Where the cables leave the robot's turning column for its shoulder, they pass through a cast iron plate 14 mm thick. I need something to hold them in that opening, so that they neither rub on the iron nor slide through it as the shoulder moves.

The opening has round ends. It is 56 × 34 mm on the inner face and, with the casting's draft, 56.5 × 34.5 on the outer face. Three cables of 10 mm pass through its middle side by side, 10.5 mm apart, so the row is 31 × 10 mm. They must be laid in from the side, not threaded through.

It goes in from the inner face. Expect oil mist and metal powder. We build 100 robots a year, with one of these in each.

The cables need a soft grip that also fills the opening, so this is one solid block of oil-resistant NBR, pressed in without screws.

It is 14 mm thick, like the plate. Outside it measures 58.4 × 36.4 mm at the outer face and 58 × 36 at the inner one. That is 1.9 to 2 mm more than the opening all the way through, so each side is squeezed by about 1 mm. The squeeze holds the block in the plate and closes its slot onto the cables.

The slot starts at 31 × 10 mm, the size of the cable row, and opens to 31.4 × 10.4 at the inner face. One slot for all three cables needs only one knife cut to lay them in.

The outside narrows towards the inner face while the slot widens. Both tapers therefore release in the same direction, and a simple one-cavity mould is enough.

CAD program (build123d, mm):

```python
"""Turret grommet. Grips the bundle between axes 1 and 2; slit with a knife to take it."""

from build123d import *

CUT = Mode.SUBTRACT
CENTRE = [(0, 0)]


def across(axis, level):
    """The sketch plane across an axis. Its coordinates are (y, z), (x, z) or (x, y)."""
    return {"X": Plane.YZ.offset(level), "Y": Plane.XZ.offset(-level), "Z": Plane.XY.offset(level)}[axis]


def slot(length, width, spots=CENTRE, turn=0):
    with BuildSketch() as sketch:
        with Locations(*spots):
            SlotOverall(length, width, rotation=turn)
    return sketch.sketch


def blend(axis, sections, mode=Mode.ADD, ruled=True):
    """A loft through (sketch, level) sections."""
    loft([(across(axis, level) * sketch).face() for sketch, level in sections], ruled=ruled, mode=mode)


with BuildPart() as piece:
    blend("Z", [(slot(58.4, 36.4), 0), (slot(58, 36), 14)])
    blend("Z", [(slot(31, 10), 0), (slot(31.4, 10.4), 14)], CUT)

result = piece.part
```
